Each floor wheel of an inspection robot rides on a sprung swing arm. A pair of these parts, 50.4 mm apart, hangs the arm from the frame. The datum is the wheel's axis at mid-travel; x runs along the robot, y is up.

- Frame: two steel cross tubes, 38.1 mm square, centred at x = ±190, undersides at y = 111.
- Pivot bolt M10 at (−150, 0); stop bolt M10 at (70, 0).
- A spring plate, 48 mm long, sits between the pair at x = 124, level with the tubes' undersides.
- A 62 mm square body on the wheel's axis passes through both parts and moves 8 mm up and down, tilting 3° each way with the arm.
- A heating pipe passes below, its top at y = −51.
- Highest loads on the pair, not all at once: pivot 700 N up and 450 N along; stop 550 N up; spring 370 N up; also 81 N m about x, from the wheel's overhang.
- Wet, humid air; 120 a year.

The job is a flat bracket that reaches down to two bolts and leaves the wheel's axis free. Laser-cut S235 plate does that with no bends, and it welds straight to the tubes.

The top edge is 418 mm long, so it covers the full width of both tubes. From it two legs come down to the bolts. Between them the plate arches at y = 54. The moving body tilts with the arm, so its corners reach y = 40, which leaves 14 mm above it and 18 mm at the nearer side. The legs end at y = −20, well above the pipe.

Both bolt holes are 10.5 mm. At the pivot the plates share 830 N, and the overhang adds 81 / 0.055 = 1,470 N to one of them: about 1,890 N / (10 × 4.76) = 40 MPa. Strength therefore doesn't set the 4.76 mm; I want the legs stiff sideways, where a flat plate is weakest. A 48 mm hole in each leg takes out metal that does little. All corners below the top edge have a radius of 12 mm.

CAD program (CadQuery, mm):

```python
"""Drive cheek. Hangs from two cross members and arches over the wheel's axis; x runs along the robot, y is up from that axis."""

import cadquery as cq

PLATE = 4.76
TUBE = 38.1
CLEAR = {3: 3.4, 4: 4.5, 5: 5.5, 6: 6.6, 8: 9, 10: 10.5}  # clearance holes
EDGE_BREAK = 0.3  # on cut edges that a hand meets: outlines and large openings
BELT_Z = 230
FRAME_LOW = BELT_Z - TUBE / 2
DRIVE_Y = 190
WHEEL_D = 200
WHEEL_Z = WHEEL_D / 2
PIVOT_Y = -150
STOP_Y = 70

top, end = FRAME_LOW - WHEEL_Z, DRIVE_Y + TUBE / 2
outline = [
    (end, top), (-end, top), (-end, top - 26), (PIVOT_Y - 20, -20), (PIVOT_Y + 20, -20), (PIVOT_Y + 62, 54), (STOP_Y - 20, 54),
    (STOP_Y - 20, -20), (STOP_Y + 18, -20), (end, top - 26),
]

cheek = cq.Workplane("XY").polyline(outline).close().extrude(PLATE)
cheek = cheek.edges("|Z").edges("not >Y").fillet(12)
cheek = cheek.faces(">Z").workplane(origin=(0, 0, 0)).pushPoints([(PIVOT_Y - 2, 58), (STOP_Y + 44, 64)]).hole(2 * 24)

# the small holes come after the edge break and stay as they are cut
cheek = cheek.faces("|Z").edges().chamfer(EDGE_BREAK)
cheek = cheek.faces(">Z").workplane(origin=(0, 0, 0)).pushPoints([(PIVOT_Y, 0), (STOP_Y, 0)]).hole(CLEAR[10])

result = cheek
```
